Design the sheet that a servo motor's rotor core is stacked from.

- 84 sheets make a 42 mm stack, in two halves of 42 sheets.
- It is pressed on a knurled shaft seat of 32 mm.
- Ten magnets are glued round it. Each spans 31.5 degrees and has an inner radius of 37.2 mm. They must be spaced evenly without a fixture.
- The rear half's magnets stand 3 degrees round from the front half's. Two 6 mm spring pins, opposite each other at a radius of 24 mm, lock the halves together.
- The stacking fixture has two more 6 mm pins at that radius, a quarter turn away.
- One tool only; 1,680,000 sheets a year.

With one tool for both halves, the 3 degrees must come from the sheet itself. I set the pole pattern 1.5 degrees off the holes. One core is turned over before the two are pinned, and its offset then points the other way.

The sheet is 0.5 mm M400-50A, blanked with bore, holes and outline in one stroke, so that they are concentric. The bore is 31.92 mm, a press fit of 0.08 mm on the shaft.

The rim has a radius of 37.2 mm and ten nibs, 2.6 mm wide and 1 mm high. The magnets leave gaps of 4.5 degrees, or 2.9 mm, so each nib has about 0.15 mm on either side. Four 6 mm holes at 24 mm serve both sets of pins, and leave 5 mm of steel to the bore.

The part in FreeCAD (millimetres):

```python
"""Rotor lamination. Its poles lie half the skew off its holes, so that one core turned over and pinned to the other gives the whole skew."""

import math

import FreeCAD as App
import Part
from FreeCAD import Vector

POLES = 10
SHEET = 0.5
ROTOR_SEAT_D = 32
ROTOR_R = 37.2
SKEW = 3
ROTOR_FIT = 0.08
NIB_W = 2.6
NIB_H = 1
VENT_R = 24
VENT_D = 6


def polar(point, angle):
    return App.Rotation(Vector(0, 0, 1), angle).multVec(point)


root = math.sqrt(ROTOR_R**2 - (NIB_W / 2) ** 2)
tip = ROTOR_R + NIB_H
nib = [
    Vector(root, -NIB_W / 2, 0),
    Vector(tip, -NIB_W / 2, 0),
    Vector(tip, NIB_W / 2, 0),
    Vector(root, NIB_W / 2, 0),
]

edges = []
for i in range(POLES):  # nibs that space the magnets
    angle = 180 / POLES + SKEW / 2 + i * 360 / POLES
    edges += Part.makePolygon([polar(p, angle) for p in nib]).Edges
    edges.append(
        Part.Arc(
            polar(nib[-1], angle),
            polar(Vector(ROTOR_R, 0, 0), angle + 180 / POLES),
            polar(nib[0], angle + 360 / POLES),
        ).toShape()
    )
sheet = Part.Face(Part.Wire(edges)).extrude(Vector(0, 0, SHEET))

holes = []
for i in range(4):  # two for the stacking pins, two for the skew pins
    center = polar(Vector(VENT_R, 0, -1), i * 90)
    holes.append(Part.makeCylinder(VENT_D / 2, SHEET + 2, center))
holes.append(Part.makeCylinder((ROTOR_SEAT_D - ROTOR_FIT) / 2, SHEET + 2, Vector(0, 0, -1)))

result = sheet.cut(holes)
Part.show(result)
```
